The core of a robot's wrist swings between two cheeks 70 mm apart and holds the gears that turn the tool. From the point where bend and twist axes cross, it carries a 78 × 10 mm bearing outer ring on the left and a 72 × 9 mm one on the right, both ending 34 mm out; a reducer's output on the left at 28.5 mm (18 mm pilot, six M4 and two 4 mm dowels on a 26 mm circle) with a 14 mm bearing inside it; mitre gears needing a 34 mm room; and, in front, a gear housing (60 mm flange seated at 46 mm with four M4 on a 44 mm circle, 34 mm shank back to 18 mm) and the twist unit at 56.5 mm on four M5, 57 × 70 mm apart. Torque reaches 53 N·m about the forearm and 29 N·m about the bend axis, at up to 65 °C inside; 500 a year.

Three sets of bores must meet at one point. A356 sand casting gives the outer shape without cores, and the bores are machined from left, right and front. The faces are milled 68 mm apart, which leaves 1 mm to each cheek.

Bearing centres 58.5 mm apart turn 53 N·m into about 900 N on each. Warm aluminium would let the steel rings go: from 20 to 65 °C a 78 mm seat grows about 0.03 mm more than its ring. Both seats are therefore bored 0.07 mm small. At 100 °C the casting has grown 0.13 mm, and the rings drop in.

On the left, a 35 mm boss stands inside the bearing and takes the reducer's output, so both share the same width. Below it, 4.5 mm of metal remains between the bearing's relief and the bore for the gear housing. M6 grease ways reach the reducer and the gears from outside.

CAD program (build123d, mm):

```python
"""Wrist body."""

import math
from collections import namedtuple
from build123d import *

DRAFT = 1.5
LEAD_IN, GLAND_LEAD, GLAND_ANGLE = 0.5, 1.5, 30  # a bore that takes an O-ring has the longer lead-in
EDGE_BREAK = 0.4  # the chamfer on cut edges that a hand meets
SLIP = 0.02  # the clearance of bearing rings that slide, and of the strain-wave sets' pilots
WRIST_SHRINK = 0.07
PITCH = {3: 0.5, 4: 0.7, 5: 0.8, 6: 1, 8: 1.25, 10: 1.5, 12: 1.75, 16: 2}
TAP_DRILL = {3: 2.5, 4: 3.3, 5: 4.2, 6: 5, 8: 6.8, 10: 8.5, 12: 10.2, 16: 14}
WRIST_R, WRIST_SIDE, WRIST_NOSE, WRIST_H = 44, 34, 56.5, 82
Wave = namedtuple("Wave", "d ring_t circle cup length boss boss_circle pilot grams")
WAVE_17 = Wave(60, 5, 54, 43, 12.5, 35, 26, 18, 100)
WAVE_BOSS_T, BOSS_DOWEL, BOSS_DOWEL_HEAD = 2, (4, 8), 2.5
BEND_BEARING = (60, 78, 10)
PINION_BEARING = (55, 72, 9)
PILOT_BEARING = (7, 14, 5)
BEND_WAVE_Y = 41
TWIST_WAVE_X = 54
GEAR_HOUSING_X = 18
GEAR_HOUSING_D = 34
GREASE_THREAD = 6
WAYS = {"+X": (1, 0, 0), "-X": (-1, 0, 0), "+Y": (0, 1, 0), "-Y": (0, -1, 0), "+Z": (0, 0, 1), "-Z": (0, 0, -1)}
Holes = namedtuple("Holes", "out level points d depth kind", defaults=["drill"])
Flat = namedtuple("Flat", "out level outline stock")
Rim = namedtuple("Rim", "out level outline arc", defaults=[(0, 360)])
CENTRE = [(0, 0)]


def polar(r, angle, centre=(0, 0)):
    return centre[0] + r * math.cos(math.radians(angle)), centre[1] + r * math.sin(math.radians(angle))


def bolt_circle(d, count, first=0, centre=(0, 0), spread=(0,)):
    return [polar(d / 2, first + 360 * k / count + s, centre) for k in range(count) for s in spread]


def corners_of(u, v, centre=(0, 0)):
    return [(centre[0] + a * u, centre[1] + b * v) for a, b in ((1, 1), (-1, 1), (-1, -1), (1, -1))]


def spot(out, level, u=0, v=0):
    return Vector({"X": (level, u, v), "Y": (u, level, v), "Z": (u, v, level)}[out[-1]])


def facing(out, level, u=0, v=0):
    return Plane(spot(out, level, u, v), x_dir=(0, 1, 0) if out[1] == "X" else (1, 0, 0), z_dir=WAYS[out]).location


def handed(out):
    """-1 on the work planes whose second coordinate runs against the piece's."""
    return -1 if out in ("-X", "+Y", "-Z") else 1


def rounded(corners, r=0):
    """An outline is a chain of circles (u, v, radius), anticlockwise, joined by tangents; hollow corners are negative. This one rounds a polygon."""
    chain = []
    for k, corner in enumerate(corners):
        here, radius = Vector(corner[:2]), corner[2] if len(corner) > 2 else r
        a, b = ((Vector(corners[i % len(corners)][:2]) - here).normalized() for i in (k - 1, k + 1))
        centre = here + (a + b).normalized() * (radius / math.sin(math.radians(a.get_angle(b)) / 2))
        chain.append((centre.X, centre.Y, math.copysign(radius, b.cross(a).Z)))
    return chain


def rect(u0, u1, v0, v1, r):
    return rounded([(u0, v0), (u1, v0), (u1, v1), (u0, v1)], r)


def offset(outline, by):
    return [(u, v, r + by) for u, v, r in outline]


def arcs_of(outline):
    """Each circle of an outline with the angles of its normal where the outline meets and leaves it."""
    normals = []
    for (u, v, r), (u1, v1, r1) in zip(outline, outline[1:] + outline[:1]):
        normals.append(math.degrees(math.atan2(v1 - v, u1 - u) - math.acos((r - r1) / math.hypot(u1 - u, v1 - v))))
    return [((u, v), r, normals[k - 1], normals[k - 1] + (normals[k] - normals[k - 1]) % math.copysign(360, r)) for k, (u, v, r) in enumerate(outline)]


def sketch_of(out, outline):
    """The outline as a face on the work plane that looks toward `out`."""
    flip = handed(out)
    arcs = [[(p[0], flip * p[1]) for p in (polar(r, a, c) for a in (a0, (a0 + a1) / 2, a1))] for c, r, a0, a1 in arcs_of(outline)]
    arcs = [arc[::flip] for arc in arcs[::flip]]
    with BuildSketch() as sketch:
        with BuildLine():
            for arc, following in zip(arcs, arcs[1:] + arcs[:1]):
                ThreePointArc(*arc)
                Line(arc[2], following[0])
        make_face()
    face = sketch.face()
    return face if face.normal_at().Z > 0 else -face


def prism(out, level, outline, height, draft=0, edge=0, near=0):
    """An extrusion from `level` toward `out`, with draft; `edge` rounds its far end, and `near` the other."""
    with BuildPart() as part:
        extrude(sketch_of(out, outline), height, dir=(0, 0, 1), taper=draft)
        for k, radius in ((-1, edge), (0, near)):
            if radius:
                fillet(part.faces().sort_by(Axis.Z)[k].edges(), radius)
    return facing(out, level) * part.part


def parted(axis, outline, low, high, edge=0):
    """An extrusion with draft to both sides of the parting plane at 0."""
    return prism("+" + axis, 0, outline, high, DRAFT, edge) + prism("-" + axis, 0, outline, -low, DRAFT, edge)


def turned(profile, at=Location()):
    """A revolve of (radius, z) points; a third number rounds that corner."""
    with BuildPart() as part:
        with BuildSketch(Plane.XZ) as sketch:
            Polygon(*[point[:2] for point in profile], align=None)
            for r, z, radius in (point for point in profile if len(point) > 2):
                fillet(sketch.vertices().sort_by_distance((r, z))[0], radius)
        revolve(axis=Axis.Z)
    return at * part.part


def ring(bore, d, z0, z1, at=Location()):
    return turned([(bore / 2, z0), (d / 2, z0), (d / 2, z1), (bore / 2, z1)], at)


def rim_cutter(out, level, outline, arc):
    """A 45 degree band that runs out past the face and past the wall."""
    b = EDGE_BREAK
    if len(outline) > 1:
        foot = level - 2 * b * sum(WAYS[out])
        return prism(out, foot, offset(outline, 2 * b), 3 * b) - prism(out, foot, offset(outline, b), 3 * b, 45)
    u, v, r = outline[0]
    with BuildPart() as band:
        with BuildSketch(Plane.XZ):
            Polygon((abs(r - 2 * b), b), (abs(r + b), -2 * b), (abs(r + b), b), align=None)
        revolve(axis=Axis.Z, revolution_arc=arc[1] - arc[0])
    return facing(out, level, u, v) * Rot(0, 0, min(handed(out) * angle for angle in arc)) * band.part


def cutters(feature):
    """The solids that a milled flat, a broken edge or a pattern of holes takes away."""
    if isinstance(feature, Flat):
        return [prism(*feature)]
    if isinstance(feature, Rim):
        return [rim_cutter(*feature)]
    r, depth = feature.d / 2, feature.depth
    wall = [(r + LEAD_IN, 0), (r, -LEAD_IN)] if feature.kind in ("seat", "ream") else [(r, 0)]
    if feature.kind == "gland":
        wall = [(r + GLAND_LEAD * math.tan(math.radians(GLAND_ANGLE)), 0), (r, -GLAND_LEAD)]
    wall += [(r, -depth)]
    if feature.kind == "blind":
        depth += 0.3 * feature.d
    if feature.kind == "tap":
        r, depth = TAP_DRILL[feature.d] / 2, depth + 2 * PITCH[feature.d]
        wall += [(r, -feature.depth), (r, -depth)]
        depth += r * math.tan(math.radians(20))
    tool = turned([(0, 0), *wall, (0, -depth)])
    return [place * tool for place in places(feature)]


def grease_way(name, out, level, point, length, kind="drill"):
    """A drilled way into a reducer's grease room, with its mouth tapped."""
    return {f"{name} way": Holes(out, level, [point], TAP_DRILL[GREASE_THREAD], length, kind), name: Holes(out, level, [point], GREASE_THREAD, 9, "tap")}


def match_mark(out, level, point):
    """A jig-drilled dot. The two dots of a joint line up at its zero, which finds the motor's turn; the encoder gives the rest."""
    return Holes(out, level, [point], 2.5, 1.5, "blind")


def places(holes, lift=0):
    return [facing(holes.out, holes.level, *p) * Pos(0, 0, lift) for p in holes.points]


def blend(shape, r, mode=Mode.ADD):
    """Combines the shape with the piece that is being built, and fillets the edges where they meet."""
    add(shape, mode=mode)
    fillet(edges(Select.NEW), r)


def machine(features):
    """Cuts the features from the piece that is being built."""
    add([tool for feature in features.values() for tool in cutters(feature)], mode=Mode.SUBTRACT)


def boss_bolts(unit):
    return bolt_circle(unit.boss_circle, 6)


def boss_dowels(unit, out, level):
    return Holes(out, level, bolt_circle(unit.boss_circle, 2, 90), BOSS_DOWEL[0], BOSS_DOWEL[1] - BOSS_DOWEL_HEAD, "seat")


GEAR_HOUSING_CIRCLE = 44
TWIST_HOUSING_BOLTS = corners_of(28.5, 35)
BEND_BOSS_Y = BEND_WAVE_Y - WAVE_17.length
BEND_BEARING_Y, PINION_BEARING_Y = WRIST_SIDE - BEND_BEARING[2], WRIST_SIDE - PINION_BEARING[2]
BEND_SEAT = BEND_BEARING[1] - WRIST_SHRINK
GEAR_FLANGE_X = TWIST_WAVE_X - 8
BEND_PORT_R, BEND_PORT_Y, MITRE_PORT_Y = 22, 17.5, -12
WRIST_CUTS = {
    "left face": Flat("+Y", WRIST_SIDE, rect(-60, 72, -60, 60, 10), 3),
    "bend bearing mouth": Holes("+Y", WRIST_SIDE, CENTRE, BEND_SEAT, WRIST_SIDE - BEND_BOSS_Y - WAVE_BOSS_T, "seat"),
    "boss screws": Holes("+Y", BEND_BOSS_Y, boss_bolts(WAVE_17), 4, 9.2, "tap"),
    "boss dowels": boss_dowels(WAVE_17, "+Y", BEND_BOSS_Y),
    "pilot bearing seat": Holes("+Y", BEND_BOSS_Y + WAVE_BOSS_T, CENTRE, PILOT_BEARING[1], 10, "seat"),
    "bend ports": Holes("+Y", BEND_BEARING_Y - 2, [(-BEND_PORT_R, 0), (0, -BEND_PORT_R)], 6, BEND_BEARING_Y - 1 - BEND_PORT_Y, "pocket"),
    "right face": Flat("-Y", -WRIST_SIDE, rect(-60, 72, -60, 60, 10), 3),
    "pinion bearing seat": Holes("-Y", -WRIST_SIDE, CENTRE, PINION_BEARING[1] - WRIST_SHRINK, PINION_BEARING[2], "seat"),
    "pinion bearing relief": Holes("-Y", -PINION_BEARING_Y, CENTRE, 67, 2, "pocket"),
    "gear room": Holes("-Y", 2 - PINION_BEARING_Y, CENTRE, 34, 37, "pocket"),
    "nose": Flat("+X", WRIST_NOSE, rect(-50, 50, -56, 56, 10), 4),
    "gear housing pilot": Holes("+X", WRIST_NOSE, CENTRE, WAVE_17.d, WRIST_NOSE - GEAR_FLANGE_X, "seat"),  # also takes half of the circular spline, whose other half centres the twist housing
    "gear housing way": Holes("+X", GEAR_FLANGE_X, CENTRE, GEAR_HOUSING_D + 1, GEAR_FLANGE_X - GEAR_HOUSING_X + 2, "pocket"),
    "gear way": Holes("+X", GEAR_HOUSING_X - 2, CENTRE, 27.5, GEAR_HOUSING_X - 6, "pocket"),
    "gear housing screws": Holes("+X", GEAR_FLANGE_X, bolt_circle(GEAR_HOUSING_CIRCLE, 4, 45), 4, 10, "tap"),
    "twist housing screws": Holes("+X", WRIST_NOSE, TWIST_HOUSING_BOLTS, 5, 11, "tap"),
    **grease_way("bend grease inlet", "-X", -WRIST_R - 1, (BEND_PORT_Y, 0), WRIST_R + 1 - BEND_PORT_R, "blind"),
    **grease_way("bend grease vent", "-Z", -WRIST_R - 1, (0, BEND_PORT_Y), WRIST_R + 1 - BEND_PORT_R, "blind"),
    **grease_way("mitre grease inlet", "-Z", -WRIST_R - 1, (0, MITRE_PORT_Y), 29),
    "bend mark": match_mark("+Z", WRIST_R + 0.4, (0, 4 - WRIST_SIDE)),
}
WRIST_RINGS = [(WAVE_17.pilot - SLIP, BEND_SEAT, BEND_BOSS_Y, BEND_BOSS_Y + WAVE_BOSS_T), (WAVE_17.boss, BEND_SEAT, BEND_BEARING_Y, BEND_BOSS_Y),
               (WAVE_17.boss, 73, BEND_BEARING_Y - 2, BEND_BEARING_Y)]


def wrist_casting():
    with BuildPart() as part:
        add(parted("Y", [(0, 0, WRIST_R + 1), (WRIST_NOSE, 2 - WRIST_H / 2, 3), (WRIST_NOSE, WRIST_H / 2 - 2, 3)], -WRIST_SIDE - 2, WRIST_SIDE + 2))
        blend(parted("Y", rect(WRIST_NOSE - 20, WRIST_NOSE - 6, 30, WRIST_H / 2 + 5, 2), -10, 10, 1.5), 2)  # pad for the twist's setting gauge
        add(turned([(0, 1), (14, 1, 5), (14.7, 25), (30, 26, 3), (31, 40), (0, 40)], facing("-Y", 0)), mode=Mode.SUBTRACT)
    return part.part


with BuildPart() as part:
    add(wrist_casting())
    for sizes in WRIST_RINGS:
        add(ring(*sizes, facing("+Y", 0)), mode=Mode.SUBTRACT)
    machine(WRIST_CUTS)

result = part.part
```
